- Backs a leg exerciser's foot plate where it turns on its bracket.
- Datum: the turning axis.
- Front: foot plate, 3 mm aluminium, 96 wide, with 6.4 mm holes on the axis and at 48.5 toward the toes.
- Back: a fibre friction washer, 40 outside and 1.5 thick, against the bracket.
- On the axis, an M6 clinch nut with a shank of 8.7, pressed in from the back.
- At 48.5, an M6 screw carries a 12 mm spacer that meets the bracket's edge and ends the turn at 30 degrees each way.
- Load: the foot presses with 110 N, 100 mm above the axis.
- In the patient's view; wiped with disinfectant.
- 1,500 a year.

The foot plate alone would be clamped over a 40 mm washer and bend just outside it. The seat doubles the sheet there.

It is a 120 mm disc of 3 mm aluminium, wider than the 96 mm plate. At the washer's edge the moment is 110 x (100 - 20) = 8.8 N m. The seat there is 113 mm wide, with a modulus of 170 mm³, so it would see 52 MPa even without the plate's help. The disc is round, so it looks the same at any angle of turn.

A flat disc with two holes is laser-cut; at this volume a punch tool isn't needed. 5052 is soft enough for the clinch nut to bite into its 8.7 mm hole. The second hole, 6.4 mm at 48.5, takes the stop's screw, which also keeps seat and plate from turning on each other. Powder coating covers it for cleaning, all but the 8.7 mm hole and a 12 mm circle round it on the back: these are masked, as the coat would narrow the hole and keep the nut from biting.

The model, in CadQuery:

```python
"""Sole seat."""

import math
import cadquery as cq

M6_EYE = 6.4
PLATE_T = 3
STIRRUP_W = 72
SEAT_D = 120
TURN_RANGE = 30
SPACER_D = 12
CLINCH_SHANK = 8.7
SEAT_SCREW = (STIRRUP_W + SPACER_D) / 2 / math.cos(math.radians(TURN_RANGE))  # its spacer meets the edge of the stirrup

sole_seat = (
    cq.Workplane("XY")
    .circle(SEAT_D / 2)
    .circle(CLINCH_SHANK / 2)
    .moveTo(SEAT_SCREW, 0)
    .circle(M6_EYE / 2)
    .extrude(PLATE_T)
)

result = sole_seat
```
